- Three of these back the rubber end stops of a robot's shoulder and elbow; 6,000 a year.
- Socket in the casting: 24 mm H7, 22 deep, with a central M10 thread in its floor.
- Datum: the socket's mouth, outward positive.
- A urethane buffer sleeve, 36 outside, 24 inside and 23 long, stands on the mouth and must not slip off.
- The arm's lug strikes the sleeve sideways between 6 and 23 mm, and runs on past the sleeve's end.
- Load: the shoulder's peak torque of 1,029 N m at 103 mm radius, so 10 kN. A runaway blow can be higher.
- No more than 5 mm may stand beyond the sleeve.
- Surroundings: coolant mist.

A screw alone would bend under a 10 kN side load, so the pin itself stands in the socket and takes the blow. The M10 screw only keeps it in.

On the sleeve the load acts 14.5 mm from the mouth, which makes 145 N m. At that section the pin is 24 mm outside with an 11 mm screw hole, a modulus of 1,297 mm³, and the stress is 112 MPa. Once the sleeve is squashed by 3 mm, the lug also meets the pin's steel head, 24.5 mm from the mouth. If the head took all 10 kN, that would make 245 N m and 189 MPa. Tempered 42CrMo4 leaves several times that for a harder blow, which is still to be tested.

The pin is 23.98 mm in diameter, so it slides into the socket with almost no play. It fills all 22 mm and passes through the 23 mm sleeve. A head of 30 mm, 3 thick, keeps the sleeve on and stays inside its 36 mm outline, so the lug meets rubber first.

The screw's head sinks into a 17 mm counterbore, 12 deep. It is turned from bar already tempered, then blackened.

The part in FreeCAD (millimetres):

```python
"""Stop pin. z = 0 is its inner end, on the socket's floor; the socket's mouth lies at z = 22, and +z points outward."""

import FreeCAD as App
import Part
from FreeCAD import Vector

LEAD = 0.5
PLAY = 0.02
STOP_H = 23
STOP_PIN_D, STOP_SOCKET, STOP_HEAD, STOP_GRIP = 24, 22, (30, 3), 36
METRIC = {10: (1.5, 11, 16, 8, 18)}  # screws: pitch, clearance hole, head, key, counterbore


def revolved(profile):
    """A solid about z from (radius, z) corners."""
    points = [Vector(r, 0, z) for r, z in profile]
    face = Part.Face(Part.makePolygon(points + points[:1]))
    return face.revolve(Vector(0, 0, 0), Vector(0, 0, 1), 360)


def turned(outside, inside, lead=LEAD):
    """A stepped round body from z = 0: (diameter, length) outside and inside. Outer corners are chamfered."""
    def steps(rows):
        z, points = 0, []
        for d, length in rows:
            points += [(d / 2, z), (d / 2, z + length)]
            z += length
        return points

    corners = [Vector(r, z, 0) for r, z in steps(outside) + steps(inside)[::-1]]
    profile = []
    for before, here, after in zip(corners[-1:] + corners, corners, corners[1:] + corners[:1]):
        into, onward = here - before, after - here
        size = min(lead, into.Length / 3, onward.Length / 3)
        if into.cross(onward).z > 0:
            profile += [here - into * (size / into.Length), here + onward * (size / onward.Length)]
        else:
            profile.append(here)
    return revolved([(p.x, p.y) for p in profile])


length = STOP_SOCKET + STOP_H
pin = turned([(STOP_PIN_D - PLAY, length), STOP_HEAD], [(METRIC[10][1], STOP_GRIP), (17, length + STOP_HEAD[1] - STOP_GRIP)])

result = pin
Part.show(result)
```
